- Purpose: hold and cushion the camera at the nose of a small quadcopter that crashes often, outdoors.
- Datum: top of the floor plate, midway between two upright posts; x forward.
- Posts: 4 mm across, 15 mm high, 16.2 mm apart.
- Floor plate: 3 mm thick, front edge at x = 11.2.
- Upper plate: underside 15 mm up, front edge at x = 2.9. It goes on last, from above.
- Camera: 14 x 14 mm, 5 g, M2 thread in each side 5 mm ahead of its back; looks up 20 degrees. Its lead runs rearward.
- An M2 nut, 4.6 mm over its corners, may sit on the floor at x = -3.6.
- Propellers, 63.5 mm, turn about x = 13.4, 44.2 mm to each side; keep 3 mm clear.
- No extra screws to the frame.
- 500 a year; soft plastics can't be printed here.

Cushioning and a screwless fit both call for a soft part, so this is TPU at 95 Shore A, injection moulded.

Two sleeves, 11.5 mm high with 3.95 mm bores, stretch over the posts. The tail is 15.1 mm high, so the upper plate squeezes it by 0.1 mm, and a lip hooks over the floor's front edge with a 0.2 mm gap.

The hood is 18 mm wide, which clears the propellers by 3.45 mm. Its socket is 14.1 mm square at the seat, leaving cheeks of about 1.95 mm. Ledges of 0.8 mm in roof and sole stop the camera's back, and 2 mm holes 5 mm ahead of them take its side screws. Button heads on these screws would stand 1.2 mm out and leave the propellers only 2.25 mm, 0.75 mm too little. Both holes therefore have a 90 degree countersink, 4 mm across, for countersunk M2 screws, whose heads stand out 0.2 mm at most and leave 3.25 mm. The windows keep 2.8 mm from the hole's centre, which leaves 0.8 mm of cheek beside the countersink. A 10 mm passage through the tail clears the lead and the nut.

The mould parts on the middle plane, so its halves form the windows. A slide draws the socket, which widens 0.5 degrees a side. Passage and bores open downward instead and are formed by a loose core, placed by hand each shot.

CAD program (FreeCAD, mm):

```python
"""Camera pod. Soft faceted hood for the camera, on two sleeves that stretch over the front standoffs.

The origin is the brief's datum, but x is the camera's line of sight, so floor and posts lie tilted by 20 degrees.
FLOOR_NOSE, TOP_NOSE and FRONT_X are measured from the middle of the frame.
"""

import math

import FreeCAD as App
import Part
from FreeCAD import Vector

FLOOR_NOSE = 32.8  # straight front edge under the pod
FRONT_X, FRONT_Y = 21.6, 8.1
STANDOFF_D = 4
BAY_H = 15
TOP_NOSE = 24.5
TILT = 20
HOOD_W = 18
HOOD_REACH, HOOD_RISE = 25.2, 5.4  # its mouth's centre, along and square to the line of sight
HOOD_CHAMFER = 2.5
BELLY_CHAMFER = 1.1
DRAFT = 0.5  # from the middle plane, in the socket and between the jambs
CAMERA_W, CAMERA_PLAY = 14, 0.1  # 14 x 14 nano camera with an M2 thread in each side; play at the seat
CAMERA_RISE = 5  # its axis lies under the hood's, which leaves more wall at the roof's corners
CAMERA_SCREW_AT = 14  # holes for its side screws, where the three struts of a cheek meet
CAMERA_SINK_D = 4  # countersunk M2 heads, since button heads would come too near the propellers
CAMERA_BACK, SEAT_H = 5, 0.8  # square ledges in roof and sole stop its back, so far behind the screws
MOUTH_W, MOUTH_LEAD = 15, 0.5  # lead-in of the socket
SLEEVE_D, SLEEVE_H = 5.6, 11.5
SLEEVE_BORE, SLEEVE_LEAD = STANDOFF_D - 0.05, 0.3  # stretches over the standoff along its whole length; about 20 N push the pod on
TAIL_X, TAIL_W = -3, 14.8
BULKHEAD_X, SOLE_T = 3.5, 2
PASSAGE_W = 10  # between the jambs: way for the camera's lead, and room for the nut on the floor
TAIL_H = BAY_H + 0.1  # the top plate squeezes it against the floor
POD_GAP = 0.2  # to the front edges of both plates
BROW_X, LIP_X = TOP_NOSE - FRONT_X + POD_GAP, FLOOR_NOSE - FRONT_X + POD_GAP
LIP_T, LIP_H, CHIN_L, CHIN_H, CHIN_R = 0.8, 1.7, 2, 2.4, 8
WINDOW_R = 0.25
WINDOWS = [  # 2.8 or more from the screw hole's centre, which leaves 0.8 beside the countersink
    [(5.2, 9.5), (8.2, 9.2), (10.4, 13.9), (5.2, 12.1)],
    [(4.4, 5.2), (10.8, 3.5), (13.8, 6.3), (5.1, 7.6)],
    [(14.5, 9.7), (18.2, 7.6), (20.1, 9.3), (17.4, 16.8), (14.2, 11.5)],
]
THREAD_D = 2
POD_FLOOR = App.Placement(Vector(0, 0, 0), App.Rotation(Vector(0, 1, 0), TILT))
SLOPE = math.tan(math.radians(DRAFT))


def on_floor(shape):
    """Tilts a shape from the level frame onto the pod's floor."""
    return shape.transformed(POD_FLOOR.toMatrix())


def drafted(profile):
    """Extrudes a profile from the middle plane to both sides of the hood, with draft."""
    end = profile.makeOffset2D(-HOOD_W / 2 * SLOPE, 2)
    half = Part.makeLoft([profile, end.translated(Vector(0, HOOD_W / 2, 0))], True, True)
    return half.fuse(half.mirror(Vector(0, 0, 0), Vector(0, 1, 0)))


def socket_section(x, width, height):
    """A rectangle round the camera's axis."""
    y, low, high = width / 2, CAMERA_RISE - height / 2, CAMERA_RISE + height / 2
    return Part.makePolygon([Vector(x, -y, low), Vector(x, y, low), Vector(x, y, high), Vector(x, -y, high), Vector(x, -y, low)])


def camera_socket():
    """The room for the camera and, behind its seat, for its plug; it widens toward the mouth."""
    seat_x, width = CAMERA_SCREW_AT - CAMERA_BACK, CAMERA_W + CAMERA_PLAY
    height = width - 2 * SEAT_H
    shrink = 2 * seat_x * SLOPE
    plug_room = Part.makeLoft([
        socket_section(seat_x, width, height),
        socket_section(0, width - shrink, height - shrink),
    ], True, True)
    plug_room = plug_room.common(on_floor(Part.makeBox(
        HOOD_REACH, 2 * HOOD_W, 2 * HOOD_W, Vector(BULKHEAD_X, -HOOD_W, SOLE_T))))
    front_w = width + 2 * (HOOD_REACH - seat_x) * SLOPE
    camera_room = Part.makeLoft([
        socket_section(seat_x, width, width),
        socket_section(HOOD_REACH, front_w, front_w),
    ], True, True)
    # the lead-in runs on past the mouth
    inner_w, outer_w = MOUTH_W - 2 * MOUTH_LEAD, MOUTH_W + 2 * MOUTH_LEAD
    lead_in = Part.makeLoft([
        socket_section(HOOD_REACH - MOUTH_LEAD, inner_w, inner_w),
        socket_section(HOOD_REACH + MOUTH_LEAD, outer_w, outer_w),
    ], True, True)
    return plug_room.multiFuse([camera_room, lead_in]).removeSplitter()


def lead_passage():
    """The gap between the two jambs, from the floor up to the roof; it widens toward the floor."""
    low, high = PASSAGE_W / 2, PASSAGE_W / 2 - TAIL_H * SLOPE
    profile = Part.makePolygon([
        Vector(TAIL_X, -low, 0),
        Vector(TAIL_X, low, 0),
        Vector(TAIL_X, high, TAIL_H),
        Vector(TAIL_X, -high, TAIL_H),
        Vector(TAIL_X, -low, 0),
    ])
    return on_floor(Part.Face(profile).extrude(Vector(BULKHEAD_X - TAIL_X, 0, 0)))


socket, passage = camera_socket(), lead_passage()

# hood, with a step for the top plate's front edge and bevels along roof and belly
belly, roof = HOOD_RISE - HOOD_W / 2, HOOD_RISE + HOOD_W / 2
tilt = math.radians(TILT)
pod = drafted(Part.makePolygon([
    Vector(0, 0, 0),
    Vector(0, 0, belly),
    Vector(HOOD_REACH, 0, belly),
    Vector(HOOD_REACH, 0, roof),
    Vector((BROW_X + roof * math.sin(tilt)) / math.cos(tilt), 0, roof),
    POD_FLOOR.multVec(Vector(BROW_X, 0, TAIL_H)),
    POD_FLOOR.multVec(Vector(0, 0, TAIL_H)),
    Vector(0, 0, 0),
]))
# the four bevels, drawn on until they meet in a diamond
up, down = HOOD_W - HOOD_CHAMFER, HOOD_W - BELLY_CHAMFER
side_y, side_z = (up + down) / 2, HOOD_RISE + (up - down) / 2
section = Part.makePolygon([
    Vector(-1, 0, HOOD_RISE - down),
    Vector(-1, side_y, side_z),
    Vector(-1, 0, HOOD_RISE + up),
    Vector(-1, -side_y, side_z),
    Vector(-1, 0, HOOD_RISE - down),
])
pod = pod.common(Part.Face(section).extrude(Vector(HOOD_REACH + 2, 0, 0)))

# chin, which stands on the floor, with a lip over its front edge
lip, chin = Vector(LIP_X + LIP_T, 0, -LIP_H), Vector(LIP_X + CHIN_L, 0, CHIN_H)
chord = chin - lip
sagitta = CHIN_R - math.sqrt(CHIN_R**2 - (chord.Length / 2) ** 2)
hollow = (lip + chin) * 0.5 + chord.cross(Vector(0, 1, 0)).normalize() * sagitta
back_top, back_bottom = Vector(BULKHEAD_X, 0, CHIN_H), Vector(BULKHEAD_X, 0, -LIP_H)
profile = Part.Wire([
    Part.LineSegment(chin, back_top).toShape(),
    Part.LineSegment(back_top, back_bottom).toShape(),
    Part.LineSegment(back_bottom, lip).toShape(),
    Part.Arc(lip, hollow, chin).toShape(),
])
pod = pod.fuse(on_floor(drafted(profile))).removeSplitter()
pod = pod.cut(on_floor(Part.makeBox(2 * LIP_X, 2 * HOOD_W, HOOD_W, Vector(-LIP_X, -HOOD_W, -HOOD_W))))

# tail between the standoffs, which the two plates clamp
tail = Part.makeBox(BROW_X - TAIL_X, TAIL_W, TAIL_H, Vector(TAIL_X, -TAIL_W / 2, 0))
pod = pod.fuse(on_floor(tail)).removeSplitter()

# a sleeve round each standoff, with a lead-in from below
posts = [Vector(0, -FRONT_Y, 0), Vector(0, FRONT_Y, 0)]
for post in posts:
    pod = pod.fuse(on_floor(Part.makeCylinder(SLEEVE_D / 2, SLEEVE_H, post)))
pod = pod.removeSplitter()
for post in posts:
    bore = Part.makeCylinder(SLEEVE_BORE / 2, TAIL_H + 2, post - Vector(0, 0, 1))
    lead = Part.makeCone(SLEEVE_BORE / 2 + SLEEVE_LEAD, SLEEVE_BORE / 2, SLEEVE_LEAD, post)
    pod = pod.cut(on_floor(bore)).cut(on_floor(lead))

# camera socket, and the passage behind it
pod = pod.cut(socket).cut(passage)

# windows and a countersunk screw hole in both cheeks
for window in WINDOWS:
    corners = [Vector(x, -HOOD_W, z) for x, z in window]
    opening = Part.Face(Part.makePolygon(corners + corners[:1])).extrude(Vector(0, 2 * HOOD_W, 0))
    opening = opening.makeFillet(WINDOW_R, [e for e in opening.Edges if e.Length > HOOD_W])
    pod = pod.cut(on_floor(opening))
pod = pod.cut(Part.makeCylinder(
    THREAD_D / 2, HOOD_W, Vector(CAMERA_SCREW_AT, -HOOD_W / 2, CAMERA_RISE), Vector(0, 1, 0)))
for side in (-1, 1):
    pod = pod.cut(Part.makeCone(
        CAMERA_SINK_D / 2, THREAD_D / 2, (CAMERA_SINK_D - THREAD_D) / 2,
        Vector(CAMERA_SCREW_AT, side * HOOD_W / 2, CAMERA_RISE), Vector(0, -side, 0)))

result = pod.removeSplitter()
Part.show(result)
```
